This rack carries 24 strips and 24 tubes over heater bars on a tray. It lifts off by hand, filled with 240 ml, for washing.

Origin: front pin, on the tray; x right, y back.

- Pins: 6 mm at the origin, 8 mm at y 171, 26 high with 6 mm points. One way round only.
- Rows: y 3 to 168, every 15 mm.
- Tubes: x -20 and 128, body 10.8 mm.
- Wells, left of each tube: 9.6 round at 14, 28, 39, 50, 61 and 72; one 34.8 x 10.4 at 98.5.
- Strip ribs, 18.5 to 23.5 and 115.6 to 119.2 left of the tube, must hang free at height 31.2 when seated.
- Bars: 120 °C, 20 high, x -139 to 136 except -12 to 9, y -10 to 181.
- Free tray: x -154 to 160, y -35 to 70 and 151 to 198.

600 a year.

The rack lifts the strips but must let go of them once they are seated. Its top is therefore 30.2 mm above the tray, 1 mm below the strips' ribs, which should land only when the rack rises. A gap of 0.2 mm would be too small: a glass-filled shell 304 mm long can warp by 0.5 mm, and a high spot would then hold strips 0.3 mm off their seats.

I mould it in glass-filled PBT, in a light, laser-markable grade; ABS would soften beside bars at 120 °C.

It is an open-bottomed shell of 304 x 205 mm, with a 3 mm top and 2.5 mm walls drafted 3°. Arches in the walls leave six legs. Fingers that lift the rack reach under these arches, which are 19 mm high, and the bars' ends are only 6 mm behind the front wall's face: at 120 °C they burn at a touch. The front wall therefore carries a hot-surface sign (IEC 60417-5041), 15 mm high, on the middle leg, as the tubes' open lids would hide one between the banks. It is laser-marked in black after moulding: print could wear off in the wash, and raised lines would catch in the mould as it opens. The rack may be lifted only once the bars are below 50 °C. I ask the designer of the machine's screen to show when they are.

Openings give the wells 0.4 to 0.5 mm a side, so each strip can settle by itself. Round holes at 11 mm pitch would leave bridges of only 0.4 mm, so a 6 mm slot joins them to the long opening.

The sockets narrow upward, to about 0.17 mm a side where the pins' points begin. They are 27.2 mm deep for 26 mm pins, so the rack rests on its legs. The 8 mm pin can't seat in the smaller socket.

CAD program (build123d, mm):

```python
"""Rack. The brief's origin, the front pin's foot on the tray, is at x -3, y -98, z 105 here."""

from functools import cache
from build123d import *

HALF = 200
TRAY_TOP = 105
RACK_HALF, RACK_FRONT, RACK_BACK, RACK_TOP, RACK_SKIRT, RACK_WALL = 152, -115, 90, 135.2, 11.2, 2.5  # the top lies 1 below the seated strips' ribs
ROWS, PITCH, FIRST_ROW, BANK = 12, 15, -95, 148
TUBE_X = (-23, -23 + BANK)  # each bank is measured from its elution tubes
ROW_Y = [FIRST_ROW + k * PITCH for k in range(ROWS)]
LYSIS_X = -98.5
LYSIS_L = 35
LYSIS_W = 10.6
WELL_X = (-72, -61, -50, -39, -28, -14)
WELL_D = 9.8
TUBE_HOLE = 11.3
PIN_D = (6, 8)
SIDES, CUT = (-1, 1), Mode.SUBTRACT
STANDING = (Align.CENTER, Align.CENTER, Align.MIN)
BAYS = [Pos(x, y) for x in TUBE_X for y in ROW_Y]
RACK_PINS = [Pos(-3, y, TRAY_TOP) for y in (RACK_FRONT + 17, RACK_BACK - 17)]  # between the banks


def outline(points):
    """A polygon, drawn anticlockwise; a third number rounds that corner."""
    area = sum(a[0] * b[1] - a[1] * b[0] for a, b in zip(points, points[1:] + points[:1]))
    with BuildSketch(mode=Mode.PRIVATE) as sketch:
        Polygon(*[p[:2] for p in points[::1 if area > 0 else -1]], align=None)
        for x, y, radius in (p for p in points if len(p) == 3):
            fillet(sketch.vertices().sort_by_distance((x, y, 0))[0], radius)
    return sketch.face()


def oblong(x0, x1, y0, y1, radius=0):
    return [(x, y, radius) if radius else (x, y) for x, y in ((x0, y0), (x1, y0), (x1, y1), (x0, y1))]


def prism(axis, points, start, end, mode=Mode.ADD, taper=0):
    """An outline across the axis (in y z, x z or x y), extruded from start to end."""
    plane, sign = {"x": (Plane.YZ, 1), "y": (Plane.XZ, -1), "z": (Plane.XY, 1)}[axis]
    return extrude(plane.offset(sign * start) * outline(points), sign * (end - start), taper=taper, mode=mode)


@cache
def rack_body(wall):
    with BuildPart(mode=Mode.PRIVATE) as body:
        prism("z", oblong(wall - RACK_HALF, RACK_HALF - wall, RACK_FRONT + wall, RACK_BACK - wall, 7 - wall), TRAY_TOP, RACK_TOP - 1.2 * wall, taper=3)
        fillet(body.edges().group_by(Axis.Z)[-1], 0.8 if wall else 2)
    return body.part


low, arch = TRAY_TOP - 1, RACK_TOP - RACK_SKIRT
with BuildPart() as rack:
    add(rack_body(0))
    add(rack_body(RACK_WALL), mode=CUT)
    for s in SIDES:  # arches leave six legs; the front middle one is laser-marked with the hot-surface sign
        prism("y", [(s * 14, low), (s * 23, arch, 6), (s * 120, arch, 12), (s * 127, low)], RACK_FRONT - 1, RACK_BACK + 1, CUT)
    prism("x", [(RACK_FRONT + 22, low), (RACK_FRONT + 29, arch, 12), (RACK_BACK - 29, arch, 12), (RACK_BACK - 22, low)], -HALF, HALF, CUT)
    for place, d in zip(RACK_PINS, PIN_D):  # sockets for the tray's pins
        with Locations(place):
            Cone(d / 2 + 1.6, d / 2 + 1.9, RACK_TOP - TRAY_TOP - 1, align=STANDING)
            Cone(d / 2 + 0.36, d / 2 + 0.1, RACK_TOP - TRAY_TOP - 3, align=STANDING, mode=CUT)
    with BuildSketch(mode=Mode.PRIVATE) as bay:
        with Locations((LYSIS_X, 0)):
            RectangleRounded(LYSIS_L + 0.6, LYSIS_W + 0.6, 3.5)
        with Locations(*[(x, 0) for x in WELL_X]):
            Circle(WELL_D / 2 + 0.4)
        with Locations(((LYSIS_X + WELL_X[-2]) / 2, 0)):
            Rectangle(WELL_X[-2] - LYSIS_X, 6)
        Circle(TUBE_HOLE / 2)  # for the elution tube
    with BuildSketch(Plane.XY.offset(RACK_TOP)):
        with Locations(*BAYS):
            add(bay.sketch)
    extrude(amount=-1.2 * RACK_WALL, mode=CUT)

result = rack.part
```
